- Job: hold a satellite receiver with a compass level, outside a drone's body.
- Datum: the receiver's axis on its flat underside; x toward the body, z up.
- Receiver: 49 g, 54 mm across at its foot, widening to 68 mm from z = 8. Two M2.5 threads, 5 mm deep, at x = ±14, screwed from below.
- Body wall: outer face at x = 41.9 at the datum's height, leaning away by 8° as it rises; hollow in plan, radius about 161 mm. PC-ABS, painted.
- Lead: through an 8 mm hole in the wall at z = 5, with a rubber bush.
- Below: the body's lip reaches out to x = 37, with its top at z = -4.9. Above: a hatch skirt at z = 17.
- Load: 1 N sideways in a hard landing, besides the weight.
- No magnetic material. Sun and rain. 120 a year.

A compass rules out steel, and the wall's slope and hollow call for a fitted joint, so the shelf is powder-printed PA12, bonded on.

It is an L. The level plate is 38 mm wide and 4.5 mm thick. Its underside clears the lip by 0.4 mm, so the joint's height doesn't depend on the lip. An M2.5x8 screw passes it and enters the receiver by 3.5 of its 5 mm. At the wall, even 1 N straight down, twice the receiver's weight, on a 42 mm arm gives only 0.3 MPa in the plate.

The edge of a thin plate would be a poor glue joint. A riser therefore climbs the wall to 14 mm above the plate, which makes the bonded face 18.5 mm high. It thins from about 9 mm at the plate to under 4 mm at its top, clear of the receiver's wide rim and 3 mm below the skirt. The lead's 8 mm hole goes straight through it.

The model, in FreeCAD:

```python
"""GNSS shelf. Lies over the lip, with its riser bonded to the right flank.
The origin is the centre of the body at its seam, 229.5 above the floor; the brief's datum lies at (-139, 0, 6.5), with its axes the same way round."""

import math
import FreeCAD as App
import Part
from FreeCAD import Vector

SEAM = 229.5
BOND = 0.15
FLANK, FLANK_R = 98, 160  # the four concave flanks: distance from the centre, radius
FLANK_DRAFT = 8
HATCH_EDGE = 253
LEAD_HOLE = 8
SHELF_TOP, SHELF_T, SHELF_W, SHELF_END = 236, 4.5, 38, -161
GNSS_X, GNSS_SCREW_X, GNSS_LEAD_Z = -139, 14, 241

# shelf, with its outer corners rounded
bottom = SHELF_TOP - SHELF_T - SEAM
shelf = Part.makeBox(-SHELF_END - 90, SHELF_W, SHELF_T, Vector(SHELF_END, -SHELF_W / 2, bottom))
corners = [e for e in shelf.Edges
           if abs(e.CenterOfMass.x - SHELF_END) < 1e-4 and abs(e.BoundBox.ZLength - SHELF_T) < 1e-4]
shelf = shelf.makeFillet(2, corners)

# riser
profile = [(-FLANK - 8, SHELF_TOP), (-90, SHELF_TOP), (-90, HATCH_EDGE - 3), (-FLANK - 1, HATCH_EDGE - 3), (-FLANK - 4, SHELF_TOP + 4)]
points = [Vector(x, -SHELF_W / 2, z - SEAM) for x, z in profile]
riser = Part.Face(Part.makePolygon(points + points[:1])).extrude(Vector(0, SHELF_W, 0))
part = shelf.fuse(riser).removeSplitter()

# screw holes
for x in (GNSS_X - GNSS_SCREW_X, GNSS_X + GNSS_SCREW_X):
    part = part.cut(Part.makeCylinder(1.45, SHELF_T + 2, Vector(x, 0, bottom - 1)))

# the drafted flank is a cone about an axis outside the body; the bond gap lies between it and the riser
draft = math.radians(FLANK_DRAFT)
height = HATCH_EDGE - SEAM
foot_r = FLANK_R - BOND / math.cos(draft)
flank = Part.makeCone(foot_r, foot_r + height * math.tan(draft), height, Vector(-FLANK - FLANK_R, 0, 0))
part = part.common(flank)

# lead hole
part = part.cut(Part.makeCylinder(LEAD_HOLE / 2, 20, Vector(-FLANK - 10, 0, GNSS_LEAD_Z - SEAM), Vector(1, 0, 0)))

result = part
Part.show(result)
```
